Two bars keep a breaker's tool from falling out; this is one of them.
- It lies across the tool in a horizontal passage through a steel block. The passage is 115.3 mm high and 48.6 mm wide with fully round top and bottom, and its centre is 92 mm from the tool axis. Between the plugs that close it, 298 mm of length is free.
- The tool is 180 mm in diameter and has a recess in its side, 22 mm deep and 195 mm long, ending in 24 mm radii.
- The 271 kg tool drops 70 mm onto the bar and its twin, and can bring much of a 7 kJ blow with it.
- The bar also stops the tool from turning.
- It is drawn out endways on site, often stuck with grease and grit. The welded box round the block lets it out only at the front; the back wall has just a 60 mm round hole behind the bar, to drive it out through.
- 300 a year.

The blows come from above, so the bar should be deep in that direction. I use round-edged flat bar, 114.3 x 47.625 mm, which fills the passage with 1 mm of play. Its round edge fits the recess's 24 mm end, so the tool lands along a curved seat and not on a corner. A round bar of the same width would have far less depth to resist bending.

The flat side lies against the bottom of the recess and keeps the tool from turning. The bar is 290 mm long, 4 mm short of the plug at each end, so it is never jammed between them.

The steel is 42CrMo4, hardened to about 48 HRC: hard enough not to be hammered flat, still tough under shock. Each end has an M12 thread 24 mm deep, so a screw can draw the bar out at the front whichever way round it was put in. Flat stock already has the height and width, so it needs only sawing, milling of the round edges, tapping and hardening. It is oiled against rust.

The part in FreeCAD (millimetres):

```python
"""Retainer bar, stood on end: z runs along its length, x along its height and y across its width."""

from math import radians, tan
import FreeCAD as App
import Part
from FreeCAD import Vector

BAR_W = 47.625
BAR_H = 114.3
BAR_L = 290
PITCH = {12: 1.75, 16: 2, 20: 2.5, 24: 3}


def tapped(size, tap_depth):
    """A tapped hole up from z = 0 with a 118 degree point; the thread stands at its major diameter."""
    d = round(size - PITCH[size], 1)
    depth = tap_depth + 3 * PITCH[size]
    thread = Part.makeCylinder(size / 2, tap_depth)
    drill = Part.makeCylinder(d / 2, depth - tap_depth, Vector(0, 0, tap_depth))
    point = Part.makeCone(d / 2, 0, d / 2 / tan(radians(59)), Vector(0, 0, depth))
    return thread.fuse(drill).fuse(point)


bar_hole = tapped(12, 24)  # an M12 screw draws the bars and their plugs

r = BAR_W / 2
x = BAR_H / 2 - r
outline = Part.Wire([
    Part.LineSegment(Vector(-x, -r, 0), Vector(x, -r, 0)).toShape(),
    Part.Arc(Vector(x, -r, 0), Vector(x + r, 0, 0), Vector(x, r, 0)).toShape(),
    Part.LineSegment(Vector(x, r, 0), Vector(-x, r, 0)).toShape(),
    Part.Arc(Vector(-x, r, 0), Vector(-x - r, 0, 0), Vector(-x, -r, 0)).toShape(),
])
bar = Part.Face(outline).extrude(Vector(0, 0, BAR_L))

result = bar.cut(bar_hole).cut(
    bar_hole.rotated(Vector(0, 0, 0), Vector(1, 0, 0), 180).translated(Vector(0, 0, BAR_L))
)
Part.show(result)
```
